Two of these per gripper, 400 a year, each pull one jaw shut from a rotating crank, with up to 52 N of tension. Each joins a crank pivot to a jaw pivot 31 mm away, and turns at both on a 3 x 7 x 3 mm ball bearing. Crank and jaw leave 4.6 mm between them along the pivots' axes for the part and its spacers. Both links move in the same plane: with the jaws shut they lie side by side, antiparallel, their centrelines 10.2 mm apart, and the other link's jaw pivot then stands opposite a point 8.7 mm along from this one's crank pivot. Play at the pivots shows directly at the fingertips.

Strength is no issue; the centre distance and the room beside the other link are. I cut the outline by laser from 3 mm 6061 plate, the bearings' own width, which leaves 0.8 mm a side for spacers. A laser hole is too rough for a bearing, so both seats are drilled and reamed in one jig to 6.99 mm, a light press fit 31 mm apart.

The body is 9.6 mm wide. Shut, that leaves 10.2 − 9.6 = 0.6 mm between the two links. The wall beside the jaw's bearing is then 1.3 mm, and 52 N gives 52 / (2 × 1.3 × 3) = 7 MPa.

The crank end has an 11.5 mm eye, because the other link has already ended there. At the jaw end the same eye would need 5.75 + 4.8 = 10.55 mm and strike the other link. A 0.2 mm chamfer leads each bearing in.

The model, in OpenSCAD:

```openscad
// Link.

$fn = 96;

LINK_L = 31;
LINK_W = 9.6;
LINK_EYE_D = 11.5;
LINK_T = 3;
PIVOT_D = 7;
PIVOT_PRESS = 0.01;
PIVOT_CHAMFER = 0.2;
eps = 0.01;

module link_sketch() {
    hull()
        for (x = [0, LINK_L])
            translate([x, 0]) circle(d = LINK_W);
    circle(d = LINK_EYE_D);
}

// Pivot hole, chamfered at the top face
module pivot_hole() {
    r = (PIVOT_D - PIVOT_PRESS) / 2;
    rotate_extrude()
        polygon([
            [0, -eps],
            [r, -eps],
            [r, LINK_T - PIVOT_CHAMFER],
            [r + PIVOT_CHAMFER + eps, LINK_T + eps],
            [0, LINK_T + eps]
        ]);
}

difference() {
    linear_extrude(LINK_T) link_sketch();
    for (x = [0, LINK_L])
        translate([x, 0, 0]) pivot_hole();
}
```
